Design the shaft for a direct-drive lift motor. There are eight motors in an aircraft and two aircraft a year: 16 shafts.

Heights are above the motor's mounting face.

- Two angular-contact bearings, 30 mm bore, fill 13 to 26 and 50 to 63 mm, with a spacer between. Their inner rings are 38 mm outside.
- An M20 × 1.5 bolt from below presses on the lower ring at 13 mm and clamps the rings together.
- The fixed hub ends at 68 mm.
- The rotor bell sits at 78 mm, has a 30 mm bore and is 18 mm thick. Six M5 screws on a 45 mm circle hold it.
- The propeller, with a 30.2 mm bore, starts at 96 mm and must be centred.
- Thrust is 1,030 N upward at up to 2,700 rpm. Motor torque goes from bell to propeller directly.

The shaft carries thrust and keeps the rotor true, but no drive torque. Accurate, hard bearing seats matter most, so it is turned from 42CrMo4, tapped, hardened and ground.

The seat is 30.01 mm, a light interference in the bearing rings. Above it a 36 mm shoulder meets the inner ring only. The lower end starts at 14 mm, 1 mm above the ring's face, so the bolt clamps the rings and not the shaft.

A 58 mm flange, 8 mm thick, holds the six M5 threads. At 1,030 N each screw takes about 172 N of thrust. The flange's underside runs 2 mm above the fixed hub.

The top is a 29.97 mm pilot, which centres the bell and reaches 25 mm into the propeller. An 18.5 mm bore lightens the shaft and is also the drill size for the M20 × 1.5 thread.

CAD program (build123d, mm):

```python
"""Lift rotor shaft."""

from build123d import *

STACK = {"lift": 48, "cruise": 105}
STACK_Z = 18
BELL_BOSS = (100, 18)
BELL_SCREWS = (45, 6)
BEARING = (30, 55, 13)
BEARING_Z = 13
SHAFT_BORE, SHAFT_SHOULDER, SHAFT_FLANGE = 18.5, (36, 7), (58, 8)
END_THREAD = (20, 1.5, 18)
PROP_PILOT = 30
PROP_HUB = (124, 50)


def turned(profile):
    """Revolves an (r, z) outline in the part being built."""
    revolve(Face(Wire.make_polygon([(r, 0, z) for r, z in profile])), Axis.Z)


def motor_heights(kind):
    """Tops of the stack, the hub, the upper bearing, the shaft's flange and the bell."""
    stack = STACK_Z + STACK[kind]
    flange = stack - 3 + SHAFT_SHOULDER[1] + SHAFT_FLANGE[1]
    return stack, stack + 2, stack - 3, flange, flange + BELL_BOSS[1]


kind = "lift"

_, _, race, flange, top = motor_heights(kind)
low, end, under = BEARING_Z + 1, top + PROP_HUB[1] / 2, flange - SHAFT_FLANGE[1]
seat, pilot, shoulder, rim = BEARING[0] / 2 + 0.005, PROP_PILOT / 2 - 0.015, SHAFT_SHOULDER[0] / 2, SHAFT_FLANGE[0] / 2   # 30 k5 for the bearings
with BuildPart() as part:
    turned([(END_THREAD[0] / 2, low), (seat - 0.6, low), (seat, low + 0.6), (seat, race), (shoulder, race), (shoulder, under), (rim, under), (rim, flange),
            (pilot, flange), (pilot, end - 1), (pilot - 1, end), (SHAFT_BORE / 2, end), (SHAFT_BORE / 2, low + 22), (END_THREAD[0] / 2, low + 22)])
    with PolarLocations(BELL_SCREWS[0] / 2, BELL_SCREWS[1], 30):
        Hole(5 / 2)

result = part.part
```
